In a servo's gear train, this pinion turns with a 51-tooth wheel and drives the next wheel. The two spin together on a fixed, hardened pin, 2.00 mm across, at about 3,200 rpm.

Heights count from the lower face of the 51-tooth wheel. That wheel is soft steel, 0.8 mm thick, and its centre hole will be cut to suit your part. The driven wheel has 48 teeth, module 0.3, 20°, profile shift -0.45. It stands at 9.0 mm centres, with its teeth from 1.3 to 2.5 mm. Another gear on the same pin starts at 3.0 mm.

The torque at stall is up to 86 mN·m. Grease is applied once, for life. The shop can ream but not hone a bore this small. 50,000 are needed each year.

Twelve teeth follow from the centres: 2 × 9.0 / 0.3 - 48. They are shifted out by 0.45 to match the wheel. The root circle is then 3.12 mm, and a 2.03 mm bore leaves 0.54 mm of steel round the pin. A separate bush would not fit in that, so the pinion runs directly on the pin.

The bore is reamed, with 0.03 mm of clearance for grease at this speed. The part is 16MnCr5, turned, hobbed and case-hardened.

The wall is also too thin for a key. Instead, the teeth run the full 2.9 mm length, and over the lowest 0.8 mm they are topped from 4.38 to 4.0 mm. This toothed spigot presses into a matching hole in the wheel, so the teeth themselves carry the torque. The step above it sets the wheel's height. Because the wheel is soft, it yields to the hardened teeth, and the joint beds in without cracking either part.

CAD program (CadQuery, mm):

```python
"""First pinion. Z is the pin's axis; the lower face of the 51-tooth wheel, the brief's zero height, is at Z = 5.4."""

import math
import cadquery as cq

PRESSURE_ANGLE = 20
SHIFT, TOPPING = 0.45, 0.15  # pinions are shifted out and topped to a land of 0.35 to 0.5 modules; wheels are shifted in
FAST_THINNING = 0.03  # in mm
MODULE, TEETH = 0.3, 12
WHEEL_1_Z, PINION_1_Z = (5.4, 6.2), (5.4, 8.3)
SPIGOT_1_D = 4
PIN_D = 2
BORE_1 = PIN_D + 0.03

tip_d = MODULE * (TEETH + 2 + 2 * (SHIFT - TOPPING))
root_d = MODULE * (TEETH - 2.5 + 2 * SHIFT)


def polar(r, angle):
    return r * math.cos(angle), r * math.sin(angle)


def flank(tip):
    """Radius and half angle of a tooth at five steps up its involute, from where its root fillet ends."""
    alpha = math.radians(PRESSURE_ANGLE)
    base = MODULE * TEETH / 2 * math.cos(alpha)
    half = (MODULE * (math.pi / 2 + 2 * SHIFT * math.tan(alpha)) - FAST_THINNING) / (MODULE * TEETH) + math.tan(alpha) - alpha
    low, high = (math.sqrt(max((d / 2 / base) ** 2 - 1, 0)) for d in (root_d + MODULE, tip))
    rolls = [low + (high - low) * k / 4 for k in range(5)]
    return [(base * math.hypot(1, t), half - t + math.atan(t)) for t in rolls]


def toothed(tip, span):
    """A spur gear with fully rounded roots between two heights, with a tooth on +X."""
    steps, root, pitch = flank(tip), root_d / 2, 2 * math.pi / TEETH
    (start, foot), top = steps[0], steps[-1][0]
    outline = cq.Workplane("XY", origin=(0, 0, span[0])).moveTo(*polar(start, -foot))
    for a in (k * pitch for k in range(TEETH)):
        rising = [polar(r, a - half) for r, half in steps]
        falling = [polar(r, a + half) for r, half in reversed(steps)]
        outline = (
            outline
            .threePointArc(rising[1], rising[2])
            .threePointArc(rising[3], rising[4])
            .threePointArc(polar(top, a), falling[0])
            .threePointArc(falling[1], falling[2])
            .threePointArc(falling[3], falling[4])
            .threePointArc(polar(root, a + pitch / 2), polar(start, a + pitch - foot))
        )
    return outline.close().extrude(span[1] - span[0])


def turned(profile):
    """Revolves a list of (diameter, z) about Z."""
    return (
        cq.Workplane("XZ")
        .polyline([(d / 2, z) for d, z in profile])
        .close()
        .revolve(360, (0, 0, 0), (0, 1, 0))
    )


def pinion_profile(span, d, seat):
    """A pinion's blank: full size where it meshes, topped to the spigot where its wheel sits."""
    return [(d - 0.3, span[0]), (d, span[0] + 0.15), (d, seat[1]), (tip_d, seat[1]), (tip_d, span[1])]


span = PINION_1_Z
seat = WHEEL_1_Z
bore = BORE_1

blank = turned([(bore, span[0]), *pinion_profile(span, SPIGOT_1_D, seat), (bore, span[1])])

result = blank.intersect(toothed(tip_d + 0.1 * MODULE, span))
```
